- Two of these stiffen the outward face of a steel wheel arm's side web, 60 mm apart in height, against knocks from posts and lifting straps.
- The web is S355, 8 mm thick. Its root end is the datum; distances run outward along the arm.
- A bulkhead backs the web on the inside from 148 to 156 mm.
- A 50 mm cable hole is centred at 270 mm and must stay free, with room for its grommet.
- A moulded cover begins at 210 mm.
- Needed: a 60 mm strip of web at least 30 times as stiff against bending out of its plane.
- Hands reach in here to fit bolts, so no sharp corners may stand out.
- Outdoors, in spray; 480 a year.

A bare strip of web, 60 × 8 mm, has a second moment of 2,560 mm⁴. Standing a 5 mm plate on edge is the cheapest way to raise it. At 30 mm wide it gives about 21 times the stiffness, which is too little. At 40 mm it gives about 110,000 mm⁴, or 43 times.

I cut it by laser from S355, the same steel as the web it is welded to, so it needs no forming or machining.

It is 160 mm long and starts 5 mm from the web's root end. It therefore ends at 165 mm, just past the bulkhead, so a knock runs into something solid. That also leaves 80 mm to the edge of the cable hole and 45 mm to the cover. Both ends slope in by 15 mm, and the outer corners are rounded by 10 mm for the hands that reach past.

CAD program (FreeCAD, mm):

```python
"""Arm rib. x runs outward along the arm from the wheel's steering axis, so the web's root end is at x = -560; y runs from the arm's middle, so the web's outward face is at y = 72."""

import FreeCAD as App
import Part
from FreeCAD import Vector

WEB_T = 8
WEB_Y = 64
ARM_RIB = (-555, -395, 40)
SKIRT_T = 5


def make_arm_rib():
    root, end, width = ARM_RIB
    foot = WEB_Y + WEB_T
    points = [
        Vector(root, foot, 0),
        Vector(end, foot, 0),
        Vector(end - 15, foot + width, 0),
        Vector(root + 15, foot + width, 0),
    ]
    p = Part.Face(Part.makePolygon(points + points[:1])).extrude(Vector(0, 0, SKIRT_T))
    # the two upright edges away from the web
    corners = [
        e for e in p.Edges
        if abs(e.CenterOfMass.z - SKIRT_T / 2) < 1e-6 and e.CenterOfMass.y > foot + width / 2
    ]
    return p.makeFillet(10, corners)


result = make_arm_rib()
Part.show(result)
```
